- Purpose: a soft end stop for a carriage on a rail, two at each rail end, 2,400 a year. One shape must serve left and right.
- Datum: the rail's top, above the axis of its 6 mm guide rod, at the face of the end block.
- Block: a 3 mm hole, 5.5 deep, 2.5 above the datum. The block's face ends 6 mm above the datum and 5.5 mm outward of it.
- Rail: a ridge whose top is at the datum runs from 2.5 mm on the inner side to 0.8 mm on the outer side. Its inner flank slopes out to 4.5 mm at 3.2 below the datum. The rod's centre is 4.5 below.
- What strikes it: a button screw head, 7.6 mm across and 2.2 high, centred 4.5 outward and 4 up. A flat plate lies behind the head.
- Blow: 0.07 J at 150 mm/s, then a steady 50 N.
- It may take up 6 mm of travel. It is pushed in by hand, without tools.

A small elastic part with its own fastening, needed 2,400 times a year, suits moulding in TPU. The body is a 12 mm disc, 4.8 mm long, and its top stays just inside the block's face. Its outer side stands 0.5 mm past that face, which does no harm. The screw head meets it near the rim. After 2.2 mm of squeeze the plate behind the head bears as well and spreads the load.

The underside is cut out to straddle the ridge, with two short legs reaching 3 mm down. The cut-out is symmetrical and wide enough for the ridge's longer side, so one mould serves both hands. The legs also stop the buffer from turning on its single peg.

The peg is 5 mm long. Its barb swells to 3.6 mm in the 3 mm hole, and TPU is soft enough for that barb to be stripped from the mould. Body and cut-out have draft, and a 1.5 mm radius rounds the struck edge.

The model, in FreeCAD:

```python
"""Buffer. Saddles the rod's end; z points away from the block, y up from the profile's top."""

import math

import FreeCAD as App
import Part
from FreeCAD import Vector

PROFILE_H = 48
ROD_Y = 17
RIDGE_Y = 14.5
BUFFER_D, BUFFER_L, BUFFER_FOOT = 12, 4.8, 45
PEG_D, PEG_L, PEG_Z, BARB_D, BARB_L = 3, 5, 50.5, 3.6, 2


def both_halves(half):
    return half + [(-y, z) for y, z in reversed(half)]


saddle, leg = ROD_Y - RIDGE_Y + 0.3, PROFILE_H - BUFFER_FOOT

buffer = Part.makeCone(BUFFER_D / 2, BUFFER_D / 2 - 0.1, BUFFER_L, Vector(0, -0.2, 0))
top_edge = max(buffer.Edges, key=lambda e: e.CenterOfMass.z)
buffer = buffer.makeFillet(1.5, [top_edge])

# The saddle's walls open by 1 degree towards the top
half = [(BUFFER_D, -BUFFER_D), (BUFFER_D, -leg), (saddle + 1.8, -leg), (saddle, 0.1)]
grow_y = BUFFER_L * math.tan(math.radians(1))
grow_x = grow_y * math.tan(math.atan2(leg + 0.1, 1.8) / 2)
wires = []
for height, dx, dy in [(0, 0, 0), (BUFFER_L, grow_x, grow_y)]:
    points = [Vector(x, y, height) for x, y in both_halves([(x + dx, y + dy) for x, y in half])]
    wires.append(Part.makePolygon(points + points[:1]))
buffer = buffer.cut(Part.makeLoft(wires, True, True))

peg_y = PEG_Z - PROFILE_H
peg = Part.makeCone(PEG_D / 2 + 0.1, PEG_D / 2 + 0.15, PEG_L - BARB_L, Vector(0, peg_y, BARB_L - PEG_L))
barb = Part.makeCone(PEG_D / 2 - 0.2, BARB_D / 2, BARB_L, Vector(0, peg_y, -PEG_L))

result = buffer.multiFuse([peg, barb])
Part.show(result)
```
